Spray tank for a drone: 40 litres, weighed in flight. Origin midway between two side beams, at mid-height; x right, y forward, z up.

- Beams' inner faces: x ±157, z -30 to 30.
- Only load cells carry its weight, at z 42: (±172, -45) and (0, 228).
- Plates 40 mm long at y -5 and 105 reach in to x ±138, z -34 to -30. They stop it within 2 mm of lift, at 1,300 N.
- Battery face at y -102; front frame at y 242, with a ledge to y 209 below z 30. Above the beams, keep within x ±255, and behind the nose cover, whose edge runs from (±134, 174) to (±78, 241).
- The frame stands 8° nose down; the ledge keeps the tank from sliding.
- Pumps clamp on a 40 mm outlet at (0, -6), ending at z -320, with a 3 mm cross bolt at y -26, z -308.5.
- The cap needs a 100 mm neck at (-136, -6), top at z 226, thread pitch 6 mm.
- Pesticides; must drain. 50,000 a year.

Forty litres will not fit between the beams alone, so the tank is wide above them and narrow below. That makes the shoulder on which it sits on the load cells. A closed shape like this, resistant to pesticides, is a job for blow moulding in HDPE. I use a 3 mm wall and outer edges rounded by 12 to 16 mm, or 6 mm at the grooves' lips, so the wall thins less at the corners. Only the front shoulder and the back wall's flutes have tighter edges, of 3 to 4 mm, and there it thins more.

Above the shoulder it is 480 mm wide. The sump is about 306 mm wide there, with 4 mm to each beam, and its lower faces slope to a small floor round the outlet. With the nose 8° down, a flat floor would keep about 13 ml ahead of the outlet, and a shoulder that is flat inside would keep 5 ml more at its front. So the floor ahead of the outlet and the front shoulder rise toward the nose by 12°, apart from a flat foot over the front cell. About 1.3 ml still stays in that foot, and 0.4 ml in the folds where the slopes begin; this must be rinsed out.

A front edge rounded by 12 mm would end the shoulder's flat at y 225, so the front cell, centred on y 228, would be pressed off centre, on the back 9 mm of its 24 mm plate. The foot's front edge is rounded by 4 mm instead, which takes the flat to y 233, past the cell's middle, and it bears on 17 mm of the plate.

A groove along each side of the sump admits the hold-down plates. Its lower flank lies 1.5 mm under them, so they carry nothing until the tank lifts. The upper flank slopes so that liquid runs off it.

The neck carries one turn of thread. The outlet has a notch across it for the pumps' bolt, and is drilled to 24 mm after blowing. I make the volume 40.0 litres, with no reserve; a filling test must confirm it.

The back wall below the shoulder is about 300 by 280 mm. With a full tank it bears 2.8 kPa at mid-height. As a flat, clamped 3 mm plate of HDPE (800 MPa) it would bulge some 12 mm, and the battery is 12 mm away there. The wall's own tension would hold part of that back, but creep would add to it, so it might touch the battery and the cells would then misread. At the back the shoulder is only a 4 mm step, too shallow to clamp the wall's upper edge, and above it the battery is only 5 mm away. So four upright flutes, 20 mm wide and pressed 16 mm inward, run up the whole wall and on past the step, until they run out in the slopes below and above. They make it about 60 times as stiff from top to bottom: 142 mm³ for each mm of width, where a flat wall has 2.25. Even as a strip hinged at z -240 and 150, under 2.3 kPa on average, it bulges only 5 × 0.0023 × 390⁴ / (384 × 800 × 142) = 6 mm in the middle, where the battery is 11 mm away, and 4.3 mm just above the step. The wall's sides hold it further, but creep adds to the bulge, so the filling test must also show that it stays clear of the battery. The flutes and the sloped floor and shoulder take about 0.55 litres; the outermost 25 mm on each side above the shoulder make up for that. The edges of the flutes, of the foot's sides and of the raised shoulder are drawn sharp, and the mould must round them by 3 mm.

CAD program (CadQuery, mm):

```python
"""Tank."""

import math
import cadquery as cq

SIDES = (1, -1)
BEAM_X = 172
BEAM_H = 60
BEAM_TOP = BEAM_H / 2
PIN_Y = 245
WEB = 3
BEAM_END = PIN_Y - WEB
CELL_H = 12
DRAIN = math.tan(math.radians(12))  # rise toward the nose, which stands 8 degrees down
TANK_WALL, TANK_SEAT, TANK_SEAM, TANK_LOW = 3, BEAM_TOP + CELL_H, -6, -298
TANK_TOP_FACETS = [((0, 0, TANK_SEAT), (0, 0, -1)), ((240, 0, 0), (1, 0, 0)), ((0, 0, 192), (0, 0, 1)), ((0, -97, 0), (0, -1, 0)), ((215, 70, TANK_SEAT), (1, 0.83, 0.05)),
                   ((0, 238, TANK_SEAT), (0, 1, 0.05)), ((0, 70, 192), (0, 0.18, 1)), ((0, 200, 169), (0, 1, 0.7)), ((192, 0, 192), (1, 0, 0.8)), ((0, -72, 192), (0, -1, 0.6)),
                   ((188, 62, 192), (1, 0.83, 0.9)), ((215, -75, 0), (1, -1, 0))]
TANK_SUMP_FACETS = [((0, 0, 80), (0, 0, 1)), ((153, 0, TANK_SEAT), (1, 0, -0.02)), ((0, -93, TANK_SEAT), (0, -1, -0.02)), ((0, 208, TANK_SEAT), (0, 1, -0.02)),
                    ((153, 136, TANK_SEAT), (1, 0.83, -0.02)), ((0, 0, TANK_LOW), (0, 0, -1)), ((0, 19, TANK_LOW), (0, DRAIN, -1)), ((0, 45, TANK_LOW), (0, 0.75, -1)), ((0, -40, TANK_LOW), (0, -1, -0.8)),
                    ((92, 0, TANK_LOW), (0.6, 0, -1))]
TANK_DISH = [((0, 60, 178), (0, -0.05, -1)), ((52, 0, 178), (1, 0, -1)), ((0, -200, 0), (0, -1, 0))]
SHOULDER_RISE = [(211, 30), (250, 30), (250, TANK_SEAT + 38 * DRAIN), (211, TANK_SEAT - DRAIN)]  # y and z of what is cut from under the front shoulder
FOOT, FOOT_HALF = [(211, TANK_SEAT), (238, TANK_SEAT, 4), (236, 56), (211, 56)], 20  # flat on the front load cell
FLUTE, FLUTES_X = [(-15, -16), (15, -16), (5, 16, 4), (-5, 16, 4)], (-90, -30, 30, 90)  # section from the back wall's face, 20 wide there
KEEPER_T = 4
KEEPER_NOSE = 138
KEEPER_GAP = 1.5
GROOVE_X, GROOVE_Z, GROOVE_H, GROOVE_LIP = KEEPER_NOSE - 4.5, -BEAM_TOP - KEEPER_T - KEEPER_GAP, 11, 6  # along each side of the tank, behind the beam
NECK_X = -136
NECK_D = 100
NECK_TOP = 226
NECK_PITCH = 6
THREAD_Z = 214
THREAD_H = 2
STUB_D = 40
STUB_END = -320
COTTER = (16.5, -20.2, 37.5)  # this bolt lies in a notch of the tank's outlet, and carries the pumps
PUMP_Z = -346


def outline(workplane, points, inset=0.0):
    """Draws a closed wire through corners (x, y) or (x, y, radius), moved inward by inset."""
    spots = [cq.Vector(p[0], p[1]) for p in points]
    turn = math.copysign(1, sum(a.cross(b).z for a, b in zip(spots, spots[1:] + spots[:1])))
    for k, spot in enumerate(spots):
        into, away = (spot - spots[k - 1]).normalized(), (spots[(k + 1) % len(spots)] - spot).normalized()
        bend = math.atan2(into.cross(away).z, into.dot(away))
        spot = spot + cq.Vector(0, 0, 1).cross(into + away).normalized() * (turn * inset / math.cos(bend / 2))
        corner = [spot]
        if len(points[k]) == 3:
            radius = max(points[k][2] - inset * turn * math.copysign(1, bend), 0.2)
            lead = radius * math.tan(abs(bend) / 2)
            corner = [spot - into * lead, spot + (away - into).normalized() * (radius / math.cos(bend / 2) - radius), spot + away * lead]
        start = corner[0]
        workplane = workplane.lineTo(start.x, start.y) if k else workplane.moveTo(start.x, start.y)
        if len(corner) == 3:
            workplane = workplane.threePointArc((corner[1].x, corner[1].y), (corner[2].x, corner[2].y))
    return workplane.close()


def slope(angle):
    return math.tan(math.radians(angle))


def bar(plane, points, start, end, inset=0.0):
    """Extrudes an outline from one height over its plane to another."""
    return outline(cq.Workplane(plane).workplane(offset=start), points, inset).extrude(end - start)


def turned(profile, origin):
    """Revolves a profile of (radius, height) about the vertical through origin."""
    return outline(cq.Workplane("XZ", origin=origin), profile).revolve(360, (0, 0, 0), (0, 1, 0))


def trim(body, point, normal):
    """Cuts away what lies beyond a plane."""
    return body.cut(cq.Workplane(cq.Plane(point, normal=normal)).rect(3000, 3000).extrude(3000))


def faceted(facets, radius, inset=0.0, within=(-300, 300, -520, 520, -400, 300)):
    """A block cut back to its facets, each moved inward by inset, with the edges between them rounded."""
    x0, x1, y0, y1, z0, z1 = within
    body = cq.Workplane(origin=(x0, y0, z0)).box(x1 - x0, y1 - y0, z1 - z0, centered=False)
    for point, normal in facets:
        for side in SIDES if normal[0] else (1,):
            way = cq.Vector(side * normal[0], *normal[1:]).normalized()
            body = trim(body, cq.Vector(side * point[0], *point[1:]) - way * inset, way)
    inner = body.edges().filter(lambda e: all(abs(e.Center().toTuple()[k // 2] - limit) > 0.001 for k, limit in enumerate(within)))
    return inner.fillet(radius - inset)


def blend(joined, body, tool, radius):
    """Rounds the edges of joined along which the tool met the body."""
    old = body.edges().vals() + tool.edges().vals()
    edges = cq.Compound.makeCompound(joined.edges().vals()).cut(*old).Edges()
    return joined.newObject(edges).fillet(radius)


def neck_thread():
    centre, root, crest = (NECK_X, TANK_SEAM, THREAD_Z), NECK_D / 2 - 0.5, NECK_D / 2 + THREAD_H
    half = 0.5 + (crest - root) * slope(30)
    helix = cq.Wire.makeHelix(NECK_PITCH, NECK_PITCH, crest, cq.Vector(*centre))
    section = cq.Workplane("XZ", origin=centre).polyline([(root, -half), (crest, -0.5), (crest, 0.5), (root, half)]).close()
    return section.sweep(helix, isFrenet=True)


def tank_skin(inset=0.0):
    top = faceted(TANK_TOP_FACETS, 12, inset).cut(faceted(TANK_DISH, 12, -inset))
    sump = faceted(TANK_SUMP_FACETS, 16, inset)
    skin = blend(top.union(sump), top, sump, 1.5 + inset)

    for side in SIDES:  # grooves for the keepers; the upper flank slopes, so the tank drains
        points = [(GROOVE_X, GROOVE_Z, 3), (BEAM_X, GROOVE_Z), (BEAM_X, GROOVE_Z + GROOVE_H + BEAM_X - GROOVE_X), (GROOVE_X, GROOVE_Z + GROOVE_H, 12)]
        groove = bar("XZ", [(side * x, *rest) for x, *rest in points], -BEAM_END, BEAM_END, -inset)
        skin = blend(skin.cut(groove), skin, groove, GROOVE_LIP - inset)

    neck = turned([(0, 150), (60 - inset, 150), (60 - inset, 197 - 0.6 * inset), (NECK_D / 2 - inset, 203 - 0.6 * inset, 1.5 + inset), (NECK_D / 2 - inset, NECK_TOP + inset), (0, NECK_TOP + inset)],
                  (NECK_X, TANK_SEAM, 0))
    skin = blend(skin.union(neck), skin, neck, 1.5 + inset)

    stub_r = STUB_D / 2 - inset
    stub = turned([(0, 0), (stub_r, 0), (stub_r + 40 * slope(0.5), 40), (0, 40)], (0, TANK_SEAM, STUB_END + inset))
    skin = blend(skin.union(stub), skin, stub, 1.5 + inset)

    notch = cq.Workplane("YZ", origin=(-STUB_D / 2, TANK_SEAM + COTTER[1], PUMP_Z + COTTER[2])).circle(1.6 + inset).extrude(STUB_D)
    skin = skin.cut(notch)
    skin = skin.cut(bar("YZ", SHOULDER_RISE, -110, 110, -inset))  # the front shoulder drains into the sump
    skin = skin.union(bar("YZ", FOOT, inset - FOOT_HALF, FOOT_HALF - inset, inset))
    for x in FLUTES_X:  # stiffen the back wall, and lean with it
        skin = skin.cut(bar(cq.Plane((x, -93, TANK_SEAT), (1, 0, 0), (0, -0.02, 1)), FLUTE, -330, 160, -inset))
    if not inset:
        skin = skin.union(neck_thread())
    return skin


outlet = cq.Workplane("XY", origin=(0, TANK_SEAM, STUB_END)).circle(12).extrude(2 * TANK_WALL)
result = tank_skin().cut(tank_skin(TANK_WALL)).cut(outlet)
```
